This is the body of a small brushless motor. It holds the stator, joins two end shields and carries two connectors. Distances run from its front end face; the second shield sits at 95 mm.

- Stator: 67.94 mm outside, 25 long, inserted from the front, rear face at 38 mm. Its rear insulator has a keyway at the top, 3.2 wide, from radius 32.1 outward. Torque 1.22 Nm.
- Shields: spigots 67.96 mm, 3 long; four M4 screws each, on a rectangle 45 wide and 66 high, reaching in 12 mm. Gaskets 71.6 outside, 1 thick, squeezed to 0.8.
- Connectors at 80 mm, on one side: an M16 x 1.5 thread, level with the axis; above it a 23 mm square flange, tilted up 27.5° and centred 5 mm up its own face from the radial line, with a 13.5 mm opening, an O-ring inside its screws, and four M2.5 screws on an 18 mm square, reaching in 3.5 mm.
- Section within 85 x 85 mm. IP54; it must shed heat.
- 3,000 a year.

The section hardly changes along the length, so I extrude it in 6063-T6; 3,000 a year carry the die. It is 75 mm square over its flats, with facets leaning 27.5° so that the tilted connector gets a flat seat.

The bore is extruded at 67 mm and turned to 68 for 38 mm from the front. The 0.5 mm step stops the stator. Behind it a 3 mm rib remains at radius 32.3 and enters the insulator's keyway. Four 3.3 mm channels come with the profile and are tapped M4, 14 deep, at both ends.

The gasket recesses are 73 mm across and 0.8 deep, which sets the squeeze when the shields seat on metal. They leave only 1.0 mm of wall at the flats, the thinnest rim of the piece. The M2.5 holes lie outside the O-ring, so they must not break through: they are flat-bottomed, 4.9 deep, and leave 0.9 mm. Black anodising helps to radiate heat.

The part in build123d (millimetres):

```python
"""Motor housing.

Z runs forward along the shaft and Y points up. The front end face lies at z = -10, so a place d mm behind it is at z = -10 - d.
"""

from math import cos, radians, sin, tan
from build123d import *

MOTOR_W = 75
AXIS_H = MOTOR_W / 2
SIDE_FLAT = 25.5
FACET_LEAN = 27.5
FACET_R = AXIS_H * cos(radians(FACET_LEAN)) + SIDE_FLAT / 2 * sin(radians(FACET_LEAN))
CORNER_R = 4
HOUSING_L = 95
HOUSING_BORE = 67  # as extruded
RIB_R, RIB_W, RIB_ANGLE = 32.3, 3, 90  # a rib along the bore clocks the stator
SHIELD_SCREWS = (45, 66)
SHIELD_THREAD = 14
SHIELD_T = 10
SPIGOT_L = 3
GASKET_GAP = 0.8
GASKET_RECESS = 73
X_HOUSING_FRONT = -SHIELD_T
X_HOUSING_REAR = X_HOUSING_FRONT - HOUSING_L
EDGE = 0.5
PITCH = {2: 0.4, 2.5: 0.45, 3: 0.5, 4: 0.7, 5: 0.8, 16: 1.5}
CLEAR = {2.5: 2.9, 3: 3.2, 4: 4.5, 5: 5.3}
STATOR_D = 68
X_STACK = -48
X_CONNECTORS, POWER_SHIFT = -90, 5
POWER_SCREWS = 18
POWER_HOLE = 13.5  # passes the supply plug
POWER_THREAD = 4.2
POWER_DRILLED = 4.9
SIGNAL_THREAD = 16
ON_BASE = (Align.CENTER, Align.CENTER, Align.MIN)
HANGING = (Align.CENTER, Align.CENTER, Align.MAX)


def polar(r, angle):
    return r * cos(radians(angle)), r * sin(radians(angle))


def stepped(start, rows, edge=EDGE, bore=False):
    """The (r, z) line of a shaft or bore from rows of (diameter, where it ends); outer corners are chamfered."""
    way, points = (-1 if bore else 1), []
    for k, (d, end) in enumerate(rows):
        drops = [way * (d - rows[n][0]) / 2 if 0 <= n < len(rows) else 2 * edge for n in (k - 1, k + 1)]
        first, last = (max(0, min(edge, round(drop / 2, 1))) for drop in drops)
        points += [(d / 2 - way * first, start)] * (first > 0) + [(d / 2, start + first), (d / 2, end - last)]
        points += [(d / 2 - way * last, end)] * (last > 0)
        start = end
    return points


def half_section(outside, inside=None):
    """The sketch of a round piece between its outside and its bore, to revolve about Z."""
    inside = inside or [(0, outside[0][1]), (0, outside[-1][1])]
    with BuildSketch(Plane.XZ) as sketch:
        Polygon(*dict.fromkeys(outside + inside[::-1]), align=None)
    return sketch.sketch


def radial(r, angle, z):
    """A place on a cylinder about Z, with its own Z pointing outward."""
    return Plane((*polar(r, angle), z), x_dir=(0, 0, 1), z_dir=(*polar(1, angle), 0)).location


def notches(r, width, angles, corner=0.5):
    """Slots that run outward from radius r."""
    with BuildSketch() as sketch:
        for angle in angles:
            with PolarLocations(r + 10, 1, angle):
                RectangleRounded(20, width, corner)
    return sketch.sketch


def motor_outline(inset=0.0):
    top = AXIS_H - (AXIS_H - SIDE_FLAT / 2) * tan(radians(FACET_LEAN))
    half = [(top, -AXIS_H), (AXIS_H, -SIDE_FLAT / 2), (AXIS_H, SIDE_FLAT / 2), (top, AXIS_H)]
    with BuildSketch() as sketch:
        Polygon(*half, *[(-x, -y) for x, y in half], align=None)
        if inset:
            offset(amount=-inset, kind=Kind.INTERSECTION)
        fillet([v for v in sketch.vertices() if abs(v.Y) > SIDE_FLAT], CORNER_R - inset)
        fillet([v for v in sketch.vertices() if abs(v.Y) < SIDE_FLAT], CORNER_R / 2 - inset)
    return sketch.sketch


def wall_plane(angle, r, x, shift=0.0):
    """A face of the housing: Z out of the wall, X along the shaft."""
    plane = Plane(radial(r, angle, x))
    return Plane(plane.from_local_coords((0, shift, 0)), plane.x_dir, plane.z_dir)


POWER_SEAT = wall_plane(180 - FACET_LEAN, FACET_R, X_CONNECTORS, POWER_SHIFT)
SIGNAL_SEAT = wall_plane(180, AXIS_H, X_CONNECTORS)
CORNERS = [(sx * SHIELD_SCREWS[0] / 2, sy * SHIELD_SCREWS[1] / 2) for sx, sy in ((1, 1), (-1, 1), (-1, -1), (1, -1))]
POWER_CORNERS = [(sx * POWER_SCREWS / 2, sy * POWER_SCREWS / 2) for sx, sy in ((1, 1), (-1, 1), (-1, -1), (1, -1))]
X_REAR_SEAT = X_HOUSING_REAR + SPIGOT_L + 1
REAR_SEAT = stepped(X_HOUSING_REAR, [(GASKET_RECESS, X_HOUSING_REAR + GASKET_GAP), (STATOR_D, X_REAR_SEAT)], 0.2, bore=True)[:-2]
FRONT_SEAT = stepped(X_STACK, [(STATOR_D, X_HOUSING_FRONT - GASKET_GAP), (GASKET_RECESS, X_HOUSING_FRONT)], 0.2, bore=True)[2:]
REAR_SEAT += [(STATOR_D / 2, X_REAR_SEAT), (RIB_R - 0.3, X_REAR_SEAT)]
FRONT_SEAT[:0] = [(RIB_R - 0.3, X_STACK), (STATOR_D / 2, X_STACK)]


def housing_section():
    with BuildSketch() as bore:
        Circle(HOUSING_BORE / 2)
        add(notches(RIB_R, RIB_W, [RIB_ANGLE], 0.4), mode=Mode.SUBTRACT)
    with BuildSketch() as sketch:
        add(motor_outline())
        add(bore.sketch, mode=Mode.SUBTRACT)
        with Locations(*CORNERS):  # screw channels
            Circle((4 - PITCH[4]) / 2, mode=Mode.SUBTRACT)
    return sketch.sketch


with BuildPart() as housing:
    extrude(Plane.XY.offset(X_HOUSING_REAR) * housing_section(), HOUSING_L)
    revolve(half_section(REAR_SEAT + FRONT_SEAT), Axis.Z, mode=Mode.SUBTRACT)
    for z, align in ((X_HOUSING_REAR, ON_BASE), (X_HOUSING_FRONT, HANGING)):
        with Locations(*[(x, y, z) for x, y in CORNERS]):
            Cylinder(4 / 2, SHIELD_THREAD, align=align, mode=Mode.SUBTRACT)
    with BuildSketch(POWER_SEAT):
        Circle(POWER_HOLE / 2)
    extrude(amount=-12, mode=Mode.SUBTRACT)
    with Locations(*[POWER_SEAT.location * Pos(x, y) for x, y in POWER_CORNERS]):
        Cylinder((2.5 - PITCH[2.5]) / 2, POWER_DRILLED, align=HANGING, mode=Mode.SUBTRACT)
        CounterSinkHole(2.5 / 2, CLEAR[2.5] / 2, POWER_THREAD, 90)
    with BuildSketch(SIGNAL_SEAT):
        Circle(SIGNAL_THREAD / 2)
    extrude(amount=-8, mode=Mode.SUBTRACT)

result = housing.part
```
